A desk clock needs at least 250 g low in its foot, so that the stand stays still while the case above is turned. The weight hangs on a vertical 6 mm stud that ends 4 mm above the desk, and is clamped up against a flat sheet face at 16.7 mm. An M6 nut (10 mm across flats, 5.2 mm high) and a lock washer (11.8 mm across, 1.6 mm thick) hold it from below; they must stay clear of a card at 2.5 mm, on which the weight also stands. The space is round, 85 mm across at the top and 100 mm at the card. It is hidden and dry, and 20,000 weights are needed a year.

Cast iron gives the mass cheaply in space that is only 14.2 mm high. Sand casting suits the plain shape; the stud hole is drilled afterwards and the casting painted against rust.

The form is an inverted dish: a 5 mm web at the top, with a heavy ring below. The recess takes washer and nut, which end 4.9 mm above the desk, clear of the card, with 0.9 mm of stud showing. The ring puts the clock's footing far out, at 36 to 41.5 mm radius, where it resists both tipping and twisting best.

The volume is about 40.9 cm³, and at 7.2 g/cm³ that makes about 290 g. The walls taper by 2 degrees to leave the sand, and a 3 mm fillet joins web and ring. The 6.6 mm hole gives the stud play for casting errors.

The part in CadQuery (millimetres):

```python
"""Weight."""

import math

import cadquery as cq

SHEET = 0.8  # thickness of the sheet above the weight
BASE_TOP = 17.5
FELT_T = 1.5
CARD_T = 1
WEIGHT_R, WEIGHT_WALL, WEIGHT_DRAFT, WEIGHT_FILLET, WEIGHT_HOLE = 42, 5, 2, 3, 6.6
WEIGHT_TOP, WEIGHT_FOOT = BASE_TOP - SHEET, FELT_T + CARD_T


def weight_casting():
    height = WEIGHT_TOP - WEIGHT_FOOT
    draft = math.tan(math.radians(WEIGHT_DRAFT))
    recess_r = WEIGHT_R - WEIGHT_WALL - 1
    recess_top = WEIGHT_TOP - WEIGHT_WALL
    return (
        cq.Workplane("XZ")
        .moveTo(0, WEIGHT_TOP)
        .lineTo(WEIGHT_R, WEIGHT_TOP)
        .lineTo(WEIGHT_R - height * draft, WEIGHT_FOOT)
        .lineTo(recess_r, WEIGHT_FOOT)  # recess for the nut
        .lineTo(recess_r - (height - WEIGHT_WALL) * draft, recess_top)
        .lineTo(0, recess_top)
        .close()
        .revolve(360, (0, 0, 0), (0, 1, 0))
        .edges("%CIRCLE")
        .filter(lambda e: abs(e.Center().z - recess_top) < 0.01)
        .fillet(WEIGHT_FILLET)
    )


weight = weight_casting().faces(">Z").workplane(origin=(0, 0, WEIGHT_TOP)).hole(WEIGHT_HOLE)

result = weight
```
